A robot arm that must lean 45 degrees is bolted to this plate, which is welded into a steel bracket so that the middle of the arm's base sits 117 mm above a horizontal foot plate. The arm's round base is 242 mm across, with a connector box 104 mm wide that reaches 136 mm up the slope from the middle, and has four M10 screws on a 216 mm circle, at 45 degrees to the slope line, that reach 15 mm past its sole, and two locating pins on a 226 mm circle, level with the middle: one 6 mm throughout, one with an 8 mm shank, each with 10 mm to be seated here. Two upright cheeks, 10 mm thick with outer faces 240 mm apart, support it from beneath; the arm tips with up to 600 N m in a braked stop, and 100 plates are needed a year.

The arm's position depends on this face, yet the plate goes through welding. I cut it from 18 mm S235 by laser and tap the four M10 holes. Only after welding, when the heat can no longer move them, I mill the base face flat, down to 15 mm, and ream the two pin holes.

The 15 mm thickness uses the screws' full reach. The pin holes, 6 and 8 mm, are blind and 10 mm deep, because the cheeks lie directly under them.

The plate is 240 mm wide, in line with the cheeks. It reaches 145 mm up the slope from the middle and 160 mm down. The lower edge is bevelled at 45 degrees, so it stands flat on the foot over 13 mm and can be welded without packing. The free upper corners have a 40 mm radius, since people walk past them.

Tipping about the base's edge, 600 N m puts about 1.5 kN on each of the two far screws, which M10 takes easily.

CAD program (FreeCAD, mm):

```python
"""Bracket slope. The base face is z = 0; the lower edge is bevelled to stand on the foot."""

import math

import FreeCAD as App
import Part
from FreeCAD import Vector

BASE_RISE = 117
LEAN = 45
BRACKET_W = 240
BRACKET_T = 15
SLOPE_UP, SLOPE_DOWN, SLOPE_CORNER = 145, 160, 40
BASE_BOLT_CIRCLE = 216
BASE_PIN_CIRCLE = 226
BASE_PIN = 6
BASE_PIN_L = 20
DIAMOND_SHANK = 8


def around(circle, angles):
    """Places on a bolt circle."""
    return [App.Rotation(Vector(0, 0, 1), a).multVec(Vector(circle / 2, 0, 0)) for a in angles]


def even(count, start=0):
    return [start + 360 * k / count for k in range(count)]


def drills(places, d, depth):
    """The solids that these holes take away."""
    return [Part.makeCylinder(d / 2, depth, p, Vector(0, 0, -1)) for p in places]


BASE_BOLTS, BASE_PINS = even(4, 45), even(2, 90)


def bracket_slope_holes():
    holes = drills(around(BASE_BOLT_CIRCLE, BASE_BOLTS), 10, BRACKET_T)
    for p, d in zip(around(BASE_PIN_CIRCLE, BASE_PINS), (BASE_PIN, DIAMOND_SHANK)):
        holes += drills([p], d, BASE_PIN_L / 2)
    return holes


# the top of the foot, seen from the slope plate
lean = math.radians(LEAN)
bevel_x = (BASE_RISE - BRACKET_T * math.cos(lean)) / math.sin(lean)
bevel_z = (SLOPE_DOWN * math.sin(lean) - BASE_RISE) / math.cos(lean)

y = -BRACKET_W / 2
outline = Part.makePolygon([
    Vector(-SLOPE_UP, y, 0),
    Vector(SLOPE_DOWN, y, 0),
    Vector(SLOPE_DOWN, y, bevel_z),
    Vector(bevel_x, y, -BRACKET_T),
    Vector(-SLOPE_UP, y, -BRACKET_T),
    Vector(-SLOPE_UP, y, 0),
])
slope = Part.Face(outline).extrude(Vector(0, BRACKET_W, 0))
corners = [
    e for e in slope.Edges
    if abs(e.CenterOfMass.x + SLOPE_UP) < 0.01 and abs(abs(e.CenterOfMass.y) - BRACKET_W / 2) < 0.01
]
slope = slope.makeFillet(SLOPE_CORNER, corners)
slope = slope.cut(bracket_slope_holes())

result = slope
Part.show(result)
```
